In a small robot's wheel drive, this part holds a gearmotor beside the wheel shaft and supports the shaft's inner end. Datum: wheel axis at the motor's face, z outboard, x toward the motor, in mm.

- Motor: 40 g, axis at x 12.75, boss 7 across and 1.5 high, M2 threads at y ±6.
- Shaft bush: 6 outside, 3 bore, from z 0.5 to 4.5.
- Housing: bore 42.1, with a ledge at z 2. The ledge has M2 threads on radius 19 at 60, 180 and 300 degrees, and a 2 mm dowel at 120.
- The shaft's flange turns from z 4.7; a pinion hub of 6.6 turns on the motor's axis from z 1.8.
- Gears, at worst: 78 N between them, 0.33 N m on the motor.
- Landing, along the axis: 680 N from the motor and 230 N from the shaft, for 2 ms.
- Dry, greased space; 600 needed a year.

The gears mesh well only if bush and motor keep their 12.75 mm, so one piece locates both. The rim and the bush's seat are turned in one chucking, which makes the shaft run true to the housing. The motor's 7.05 mm pilot and the screw holes follow on the mill.

The plate is 2 mm thick and fills the space between the motor's face and the ledge. Its rim of 42.04 centres it in the 42.1 bore, and the dowel fixes its angle. I choose 7075-T6 because a landing pulls the motor's 680 N through this thin plate.

The bush needs more length than the plate has, so a boss 9.2 mm across rises to z 4.3. That is 0.4 mm short of the turning flange and leaves 1.6 mm of wall round the bush. A small lip below the bush stops it when it is pressed in. Four 10 mm windows take out weight between the screws.

The model, in FreeCAD:

```python
"""Motor bracket. Carries the gearmotor by its face, and the shaft's inner bush."""

import math
import FreeCAD as App
import Part
from FreeCAD import Vector

DOWEL_HOLE = 2.05
M2_CLEAR = 2.2
MODULE = 0.5
PINION_TEETH = 17
GEAR_TEETH = 34
CENTRES = MODULE * (PINION_TEETH + GEAR_TEETH) / 2
MOTOR_FACE = 83.5
MOTOR_BOSS = 7
MOTOR_SCREW_R = 6
MOTOR_PILOT = MOTOR_BOSS + 0.05
INNER_BUSH = (6, 3)
BUSH_LONG = 4
BUSH_EDGE = 0.2
INNER_BUSH_Y = 84
BRACKET_R, BRACKET_THICK, BRACKET_BOSS_R, BRACKET_EYE = 21.02, 2, 4.6, 4.2
BRACKET_SCREW_R, BRACKET_SCREW_ANGLES, BRACKET_DOWEL_ANGLE = 19, (60, 180, 300), 120
BRACKET_WINDOWS, BRACKET_WINDOW_D, BRACKET_WINDOW_R = (90, 150, 210, 270), 10, 12.5


def polar(radius, angle):
    return radius * math.cos(math.radians(angle)), radius * math.sin(math.radians(angle))


BRACKET_SCREWS = [polar(BRACKET_SCREW_R, a) for a in BRACKET_SCREW_ANGLES]
MOTOR_SCREWS = [(CENTRES, -MOTOR_SCREW_R), (CENTRES, MOTOR_SCREW_R)]
BRACKET_DOWEL = polar(BRACKET_SCREW_R, BRACKET_DOWEL_ANGLE)
MOTOR_AT = (CENTRES, 0)


def half_section(points):
    """A turned piece's half section in the XZ plane, from (radius, station) points."""
    corners = [Vector(r, 0, z) for r, z in points]
    return Part.Face(Part.makePolygon(corners + corners[:1]))


def holes(part, places, diameter, depth):
    """Cuts plain holes into the part, upwards from the XY plane."""
    return part.cut([Part.makeCylinder(diameter / 2, depth, Vector(x, y, 0)) for x, y in places])


BRACKET_SEAT, BRACKET_SEAT_R = INNER_BUSH_Y - MOTOR_FACE, INNER_BUSH[0] / 2
BRACKET_HIGH = BRACKET_SEAT + BUSH_LONG - BUSH_EDGE
BRACKET_OUTSIDE = [(BRACKET_R, 0), (BRACKET_R, BRACKET_THICK - 0.4), (BRACKET_R - 0.4, BRACKET_THICK), (BRACKET_BOSS_R, BRACKET_THICK), (BRACKET_BOSS_R, BRACKET_HIGH)]
BRACKET_INSIDE = [(BRACKET_SEAT_R + 0.3, BRACKET_HIGH), (BRACKET_SEAT_R, BRACKET_HIGH - 0.3), (BRACKET_SEAT_R, BRACKET_SEAT), (BRACKET_EYE / 2, BRACKET_SEAT), (BRACKET_EYE / 2, 0)]

bracket = half_section(BRACKET_OUTSIDE + BRACKET_INSIDE).revolve(Vector(0, 0, 0), Vector(0, 0, 1), 360)
bracket = holes(bracket, [MOTOR_AT], MOTOR_PILOT, BRACKET_THICK)
bracket = holes(bracket, MOTOR_SCREWS + BRACKET_SCREWS, M2_CLEAR, BRACKET_THICK)
bracket = holes(bracket, [BRACKET_DOWEL], DOWEL_HOLE, BRACKET_THICK)
bracket = holes(bracket, [polar(BRACKET_WINDOW_R, a) for a in BRACKET_WINDOWS], BRACKET_WINDOW_D, BRACKET_THICK)

result = bracket
Part.show(result)
```
